Wanted: the upper cover of a robot's cast forearm, over its motor, belt and board. Datum: elbow axis and the forearm's underside; x towards the wrist.

- Forearm outline: R56 at the elbow and R35.5 at the wrist, 210 mm apart, joined by tangents. Upper face at z 38, outer edges R3.
- The cover's seat is at z 34. It begins at x 26, outside a 55 mm radius round the elbow, with R3.2 corners. It is a ledge 3 mm wide along the sides and round the wrist; round the elbow there is none.
- The upper arm sweeps past at z 40. Its end, R57 round the elbow axis, always stands over the cover's inner edge.
- Contents reach up to z 35.1.
- Four posts in the forearm at (58, ±42.5) and (174, ±31.2), each with an 8 mm recess, floor at z 16. M3 screws rise through them to z 21.
- No screws may show from above.
- People lead the arm by its sides; the cover is wiped often and comes off for repairs.
- 600 a year.

The lid is a shallow shell with long posts, which suits moulded ABS and a small tool. The height is tight: contents at 35.1 mm and a top face at 38 mm leave room for a 2.5 mm wall and 0.4 mm of air, which a push of about 10 N in the middle will close, as the lid's sides rest 90 mm apart. Wiping can thus press the lid on to the contents, and they must bear it. The rim goes down to the seat at z 34 and stiffens the edge. Round the elbow it has no ledge under it, and hangs free over some 80 mm.

The outside continues the casting's outline and its R3 edge, with 0.2 mm of play at the seam round the elbow.

Screws come from below, so each fixing is a post hanging 19.5 mm from the lid into the recess, which also locates it. The posts are 7.4 mm at the foot and widen by 1° draft towards the lid. Their ends take heat-set M3 inserts 4 mm long, because threads cut in ABS would wear out over repeated repairs. The hole runs on above the insert, for the screw's tip. A 0.8 mm fillet joins post and lid.

Under the upper arm's end the lid cannot lift straight off. With the elbow nearly straight and the screws out, it rises 1.5 mm, which frees the posts from their recesses, slides 4 mm towards the wrist and then lifts out.

The part in CadQuery (millimetres):

```python
"""Forearm lid."""

import math
import cadquery as cq


def polar(radius, angle, x=0, y=0):
    return x + radius * math.cos(math.radians(angle)), y + radius * math.sin(math.radians(angle))


def both_y(*points):
    return [(x, side * y) for x, y in points for side in (-1, 1)]


EDGE_R = 3


class FOREARM:
    length = 210
    root_r = 56
    tip_r = 35.5
    height = 38
    post_z = 17
    lid_posts = (58, 174)


MOULD_DRAFT, MOULD_FILLET = 1, 0.8
POST_INSET = 8
SPOT_FACE = 1
LID_H = 4
LID_WALL = 2.5
LID_PLAY = 0.2
LID_SEAM = 26
SEAM_R = 3.2
LID_BOSS = 7.4
INSERT_D = 4


def half_width(link, x, inset):
    slope = math.asin((link.root_r - link.tip_r) / link.length)
    return (link.root_r - inset - x * math.sin(slope)) / math.cos(slope)


def side_posts(link, places):
    return both_y(*[(x, half_width(link, x, POST_INSET)) for x in places])


def side_angle(link):
    return math.degrees(math.acos((link.root_r - link.tip_r) / link.length))


def link_outline(link):
    side = side_angle(link)
    root, tip = link.root_r, link.tip_r
    return (
        cq.Workplane("XY")
        .moveTo(*polar(root, side))
        .threePointArc((-root, 0), polar(root, -side))
        .lineTo(*polar(tip, -side, link.length))
        .threePointArc((link.length + tip, 0), polar(tip, side, link.length))
        .close()
    )


def tub_outline(link, inset, off_hub, radius, z=0):
    """The part of the link beyond its hub."""
    side = side_angle(link)
    root, tip = link.root_r - inset, link.tip_r - inset
    hub = link.root_r - 1 + off_hub
    # the rounded corners between the hub and the sides
    turn = side - math.degrees(math.acos((root - radius) / (hub + radius)))
    centre = polar(hub + radius, turn)
    mid_x, mid_y = polar(radius, (side + turn + 180) / 2, *centre)
    end_x, end_y = polar(radius, side, *centre)
    return (
        cq.Workplane("XY", origin=(0, 0, z))
        .moveTo(*polar(hub, turn))
        .threePointArc((hub, 0), polar(hub, -turn))
        .threePointArc((mid_x, -mid_y), (end_x, -end_y))
        .lineTo(*polar(tip, -side, link.length))
        .threePointArc((link.length + tip, 0), polar(tip, side, link.length))
        .lineTo(end_x, end_y)
        .threePointArc((mid_x, mid_y), polar(hub, turn))
        .close()
    )


def lid_seat(link, play=0, z=0):
    """All that the lid takes of the link's top."""
    seam, hub, radius = LID_SEAM + play, link.root_r - 1 + play, SEAM_R - play
    far_x, far_y = 2 * link.length, 2 * link.root_r
    # the rounded corners between the hub and the seam
    turn = math.degrees(math.acos((seam + radius) / (hub + radius)))
    centre = polar(hub + radius, turn)
    mid_x, mid_y = polar(radius, 180 + turn / 2, *centre)
    return (
        cq.Workplane("XY", origin=(0, 0, z))
        .moveTo(*polar(hub, turn))
        .threePointArc((hub, 0), polar(hub, -turn))
        .threePointArc((mid_x, -mid_y), (seam, -centre[1]))
        .lineTo(seam, -far_y)
        .lineTo(far_x, -far_y)
        .lineTo(far_x, far_y)
        .lineTo(seam, far_y)
        .lineTo(seam, centre[1])
        .threePointArc((mid_x, mid_y), polar(hub, turn))
        .close()
    )


def link_skin(link):
    return link_outline(link).extrude(link.height).faces(">Z").edges().fillet(EDGE_R)


link = FOREARM

under, foot = link.height - LID_WALL, link.post_z - SPOT_FACE
lean = (under - foot) * math.tan(math.radians(MOULD_DRAFT))
root, bore = LID_BOSS / 2 + lean, INSERT_D / 2 - 0.6 * lean

hollow = (
    tub_outline(link, LID_WALL, LID_WALL, 2, z=under - LID_H)
    .extrude(LID_H)
    .faces(">Z")
    .edges()
    .fillet(MOULD_FILLET)
)

# for a heat-set insert
profile = (
    cq.Sketch()
    .polygon([
        (INSERT_D / 2, foot),
        (LID_BOSS / 2, foot),
        (root, under),
        (root + 1, under),
        (root + 1, under + 1),
        (bore, under + 1),
        (bore, under),
        (INSERT_D / 2, foot),
    ])
    .vertices(cq.selectors.NearestToPointSelector((root, under, 0)))
    .fillet(MOULD_FILLET)
)
post = cq.Workplane("XZ").placeSketch(profile).revolve(360, (0, 0, 0), (0, 1, 0))

seat = lid_seat(link, LID_PLAY, z=link.height - LID_H).extrude(2 * LID_H, taper=MOULD_DRAFT)
lid = link_skin(link).intersect(seat).cut(hollow)
for x, y in side_posts(link, link.lid_posts):
    lid = lid.union(post.translate((x, y, 0)))

result = lid
```
